Grooved rollers carry a small carriage along two rods, and this part shifts one roller sideways by at least 0.8 mm in all to take out the play. It sits in the carriage in a reamed 12 mm hole, 10.4 mm deep, below a 19 mm counterbore 4.5 mm deep. A plate covers the counterbore later, so nothing may stand proud. The roller's M8 screw comes from below, through a 16 mm washer that seats round the hole, and reaches 12.4 mm past the hole's lower end; tightening it must clamp the carriage. An M4 set screw in the carriage's side, 5.9 mm above that end, holds the setting meanwhile. Braking puts about 0.35 kN along the M8 screw. We need 80 a year.

Turning the bush has to move the screw's axis, so an M8 thread is tapped 0.5 mm off the centre of a round body. Half a turn shifts the roller by 1 mm. The thinnest wall beside the thread is then about 1.5 mm, and more offset would thin it further.

The body is 11.96 mm across and 10 mm long, 0.4 mm shorter than its hole. The M8 screw therefore pulls the 18 mm head onto the counterbore's floor and grips the carriage between head and washer. A longer body would take the clamping force itself and stay loose.

The 4 mm head ends 0.5 mm below the surface. A slot, 2 mm wide and 1.5 mm deep, takes a driver. The screw has 12 mm of thread. Free-machining brass turns easily in the aluminium bore, and the set screw bites into it.

The model, in OpenSCAD:

```openscad
// Eccentric bush; z = 0 is the head's underside, on the counterbore's floor, 10.4 mm above the hole's lower end.

$fn = 96;

EDGE_BREAK = 0.3;
ECCENTRIC = 0.5;
ECCENTRIC_D = 12;
ECCENTRIC_L = 10;
ECCENTRIC_HEAD_D = 18;
ECCENTRIC_HEAD_T = 4;
ECCENTRIC_FIT_D = ECCENTRIC_D - 0.04;
ECCENTRIC_SLOT_W = 2;
ECCENTRIC_SLOT_DEPTH = 1.5;
ECCENTRIC_THREAD_D = 8;
eps = 0.01;

module body() {
    rotate_extrude()
        polygon([
            [0, -ECCENTRIC_L],
            [ECCENTRIC_FIT_D / 2 - EDGE_BREAK, -ECCENTRIC_L],
            [ECCENTRIC_FIT_D / 2, -ECCENTRIC_L + EDGE_BREAK],
            [ECCENTRIC_FIT_D / 2, 0],
            [ECCENTRIC_HEAD_D / 2, 0],
            [ECCENTRIC_HEAD_D / 2, ECCENTRIC_HEAD_T],
            [0, ECCENTRIC_HEAD_T]
        ]);
}

module slot() {
    translate([-ECCENTRIC_HEAD_D / 2 - 1, -ECCENTRIC_SLOT_W / 2, ECCENTRIC_HEAD_T - ECCENTRIC_SLOT_DEPTH])
        cube([ECCENTRIC_HEAD_D + 2, ECCENTRIC_SLOT_W, ECCENTRIC_SLOT_DEPTH + eps]);
}

module tapped_hole() {
    translate([ECCENTRIC, 0, -ECCENTRIC_L - eps])
        cylinder(d = ECCENTRIC_THREAD_D, h = ECCENTRIC_L + ECCENTRIC_HEAD_T + 2 * eps);
}

difference() {
    body();
    slot();
    tapped_hole();
}
```
